We need 30,000 a year of a small part that sits on the nose of a hydraulic piston, passes the return spring's push of 28 to 47 N into it, and pulls a valve stem open in the last millimetre of return. Measured back from the piston's front end, the nose is 10.6 mm across, with a 1 mm chamfer round its end, a 4.5 mm hole down its middle for the stem's head, an 8.8 mm neck from 5 to 10 mm and a wider collar at 13 mm; the spring, 12.4 mm inside and 15 mm outside, ends at 12.1 mm, and all of it runs in a 15.87 mm bore full of brake fluid. The stem is 2.5 mm thick with a head 3.8 mm across and 1.2 mm long, must hook in at assembly, pulls with 0.65 N in service and about 20 N until the unit is in its bore, and has the front of its head level with the piston's end.

A drawn cup in 0.5 mm DC01 sheet does all three jobs. It is blanked, drawn in three steps, and then pierced, so the drawing cannot distort the holes.

The cup is 11.8 mm outside, which leaves 0.1 mm a side over the nose and 0.3 mm inside the spring. A 15 mm flange takes the spring's end. The flange stops 0.4 mm short of the collar, so the cup seats on the piston's end alone and the stem's position does not depend on two faces.

The crown has a keyhole. The stem's head enters through a 4.2 mm hole set 1.9 mm off centre, then slides into a 2.7 mm slot that holds it by 0.55 mm a side. A tab 2.4 mm wide is pushed in 15° after fitting and stands behind the nose's shoulder with about 0.4 mm of play. The sheet is left unhardened, since the keyhole carries only 0.65 N in service, and about 20 N from the return spring until the unit is in its bore.

The model, in FreeCAD:

```python
"""Retainer.

Z = 0 is the flange's back face, and Z runs toward the crown; the piston's front end lies at Z = 12.6.
COLLAR_END and NECK count from the piston's back face, which PISTON_X places in the cylinder.
"""

import FreeCAD as App
import Part
from FreeCAD import Vector

PISTON_X = -38.5
PISTON_L = 40.5
COLLAR_END = 27.5
NECK = (30.5, 35.5)
RETAINER_D, RETAINER_T, RETAINER_FLANGE_D, RETAINER_R = 11.8, 0.5, 15, 1
RETAINER_PLAY = 0.4  # at flange and tab: it seats on the piston's nose alone
TAB_W, TAB_L, TAB_SLOT, TAB_ANGLE = 2.4, 3, 0.7, 15
KEYHOLE_D, KEYHOLE_OFFSET, KEYHOLE_W = 4.2, 1.9, 2.7
RETAINER_X = PISTON_X + COLLAR_END + RETAINER_PLAY
RETAINER_L = PISTON_X + PISTON_L + RETAINER_T - RETAINER_X
TAB_ROOT = PISTON_X + NECK[1] - RETAINER_PLAY - TAB_L - RETAINER_X

outer, t, r = RETAINER_D / 2, RETAINER_T, RETAINER_R


def line(start, end):
    return Part.LineSegment(start, end).toShape()


def quarter(start, end, centre):
    """Quarter circle from start to end."""
    middle = (start + end - centre * 2).normalize() * (start - centre).Length
    return Part.Arc(start, centre + middle, end).toShape()


p = [
    Vector(0, 0, RETAINER_L),
    Vector(outer - r - t, 0, RETAINER_L),
    Vector(outer, 0, RETAINER_L - r - t),
    Vector(outer, 0, 2 * t),
    Vector(outer + t, 0, t),
    Vector(RETAINER_FLANGE_D / 2, 0, t),
    Vector(RETAINER_FLANGE_D / 2, 0, 0),
    Vector(outer + t, 0, 0),
    Vector(outer - t, 0, 2 * t),
    Vector(outer - t, 0, RETAINER_L - t - r),
    Vector(outer - t - r, 0, RETAINER_L - t),
    Vector(0, 0, RETAINER_L - t),
]
crown_centre = Vector(outer - t - r, 0, RETAINER_L - t - r)
flange_centre = Vector(outer + t, 0, 2 * t)

profile = Part.Wire([
    line(p[0], p[1]),
    quarter(p[1], p[2], crown_centre),
    line(p[2], p[3]),
    quarter(p[3], p[4], flange_centre),
    line(p[4], p[5]),
    line(p[5], p[6]),
    line(p[6], p[7]),
    quarter(p[7], p[8], flange_centre),
    line(p[8], p[9]),
    quarter(p[9], p[10], crown_centre),
    line(p[10], p[11]),
    line(p[11], p[0]),
])
retainer = Part.Face(profile).revolve(Vector(0, 0, 0), Vector(0, 0, 1), 360)

keyhole = Part.makeBox(
    KEYHOLE_W, KEYHOLE_OFFSET, t, Vector(-KEYHOLE_W / 2, 0, RETAINER_L - t)
).multiFuse([
    Part.makeCylinder(KEYHOLE_W / 2, t, Vector(0, 0, RETAINER_L - t)),
    Part.makeCylinder(KEYHOLE_D / 2, t, Vector(0, KEYHOLE_OFFSET, RETAINER_L - t)),
])

# The tab is pushed in behind the piston's nose
window_w = TAB_W + 2 * TAB_SLOT
window = Part.makeBox(
    4 * t, window_w, TAB_L + TAB_SLOT,
    Vector(outer - t / 2 - 2 * t, -window_w / 2, TAB_ROOT),
)
tab = Part.makeBox(t, TAB_W, TAB_L + t / 2, Vector(-t / 2, -TAB_W / 2, -t / 2))
tab.rotate(Vector(0, 0, 0), Vector(0, 1, 0), -TAB_ANGLE)
tab.translate(Vector(outer - 0.6 * t, 0, TAB_ROOT))

result = retainer.cut(keyhole).cut(window).fuse(tab).removeSplitter()
Part.show(result)
```
